The stem hangs a stirrer on its drive spindle and comes off by hand for washing. Heights are from the spindle's lower end.

The spindle is 14.9 mm across. A 5 mm cross pin, 22 mm long, sits 20.5 mm up, in the plane of the arms. A groove 6 mm high and 13 mm across at its floor is centred 9 mm up, for an M4 thumb screw with a 3 mm tip. A shield begins 24.5 mm up.

Two arms are welded to the stem in one upright plane. A 22 mm round sleeve leaves downward at 30° from vertical; its axis meets the spindle's 18 mm below the end. A 10 mm rod leaves on the other side at 42° from vertical; its axis crosses 17 mm up.

Peak torque is 8 N m. Hot food, steam, daily washing. 500 a year.

Washing and food call for stainless, and the 22 mm sleeve suggests the same bright bar for the stem. It is 304, sawn at 15° at its foot. The sleeve gets the same mitre, so both faces match for the weld.

From the crossing of the two axes the stem rises 42 mm, and its top stays just below the shield. The 15 mm bore is 26 mm deep, giving 0.1 mm of play on the spindle and 2 mm under its end. The rod is welded over this bore, so the bore is drilled to 14.5 mm first and reamed after welding.

A 5.1 mm slot, open at the top, slides up over the cross pin. At 8 N m each wall takes 8,000 / 18.5 = 432 N, or about 25 MPa on its 3.5 mm thickness.

The pin drives the stem, and the slot's floor meets it from below, so the stem cannot rise. An M4 hole level with the spindle's groove takes the thumb screw, which keeps the stem from dropping.

The model, in build123d:

```python
"""Stem. Stands on its knee, where its axis crosses the sleeve's: z = 0 lies 18 mm below the spindle's lower end.

HEAD_Z, BED_Z, STEM_TOP and KNEE_Z are heights from the counter; DRIVE_PIN_AT and THUMB_AT count from BED_Z.
"""

from math import cos, radians, sin
from build123d import *

def polar(radius, angle, centre=(0, 0)):
    return centre[0] + radius * cos(radians(angle)), centre[1] + radius * sin(radians(angle))


EDGE = 0.5  # lead-in on turned ends and bores


def barrel(d, start, end, edge=EDGE):
    return [(d / 2 - edge, start), (d / 2, start + edge), (d / 2, end - edge), (d / 2 - edge, end)]


def bore(d, start, end, edge=EDGE):
    return [(d / 2 + edge, start), (d / 2, start + edge), (d / 2, end - edge), (d / 2 + edge, end)]


GA16 = 1.52
PITCH = {3: 0.5, 4: 0.7, 5: 0.8, 6: 1, 10: 1.5}
HEAD_Z = 352
BED_Z = HEAD_Z + GA16
SPINDLE_D = 15
DRIVE_PIN_AT = -11
DRIVE_PIN_D = 5
THUMB_AT = -22.5
STIR_POSE, STEM_D, STEM_TOP, KNEE_Z, STEM_BORE = -22, 22, 346, 304, 26
THUMB_ANGLE, STEM_L, DRIVE_SLOT, DRIVE_SLOT_FLOOR = 90 - STIR_POSE, STEM_TOP - KNEE_Z, DRIVE_PIN_D + 0.1, BED_Z + DRIVE_PIN_AT - DRIVE_PIN_D / 2 - KNEE_Z
STEM_PILOT, STEM_INSIDE = 14.5, [(SPINDLE_D / 2, STEM_L - STEM_BORE), *bore(SPINDLE_D, 0, STEM_L)[2:]]
SHORT_ANGLE = 30
ON_BASE = (Align.CENTER, Align.CENTER, Align.MIN)


def outline(points, plane=Plane.XY):
    with BuildSketch(plane) as sketch:
        with BuildLine():
            Polyline(*points, close=True)
        make_face()
    return sketch.sketch


def half_section(outside, inside=None):
    """The half section of a turned piece: both profiles as (radius, z), z rising."""
    return outline(outside + (inside or [(0, outside[0][1]), (0, outside[-1][1])])[::-1], Plane.XZ)


def drilled(d, depth, at=(0, 0, 0), into=(0, 0, -1), tapped=False):
    """A blind hole with the drill's point; a thread is drilled three pitches deeper at its core size."""
    core, end = (d - PITCH[d], depth + 3 * PITCH[d]) if tapped else (d, depth)
    step = [(d / 2, depth), (core / 2, depth)] if tapped else []
    with BuildPart() as hole:
        revolve(outline([(0, 0), (d / 2, 0), *step, (core / 2, end), (0, end + 0.3 * core)], Plane.XZ), Axis.Z)
    return Plane(origin=at, z_dir=into).location * hole.part


def mitre(z, angle):
    return Plane((0, 0, z), z_dir=(-sin(radians(angle)), 0, cos(radians(angle))))


with BuildPart() as stem:
    revolve(half_section(barrel(STEM_D, -STEM_D, STEM_L)), Axis.Z)
    split(bisect_by=mitre(0, SHORT_ANGLE / 2))
    add(drilled(STEM_PILOT, STEM_BORE + 0.5, (0, 0, STEM_L)), mode=Mode.SUBTRACT)
    revolve(half_section(STEM_INSIDE), Axis.Z, mode=Mode.SUBTRACT)
    with Locations((0, 0, DRIVE_SLOT_FLOOR)):
        Box(2 * STEM_D, DRIVE_SLOT, 10, align=ON_BASE, mode=Mode.SUBTRACT)
    with Locations(Plane((0, 0, BED_Z + THUMB_AT - KNEE_Z), z_dir=(*polar(1, THUMB_ANGLE), 0))):  # M4
        Cylinder(2, STEM_D, align=ON_BASE, mode=Mode.SUBTRACT)

result = stem.part
```
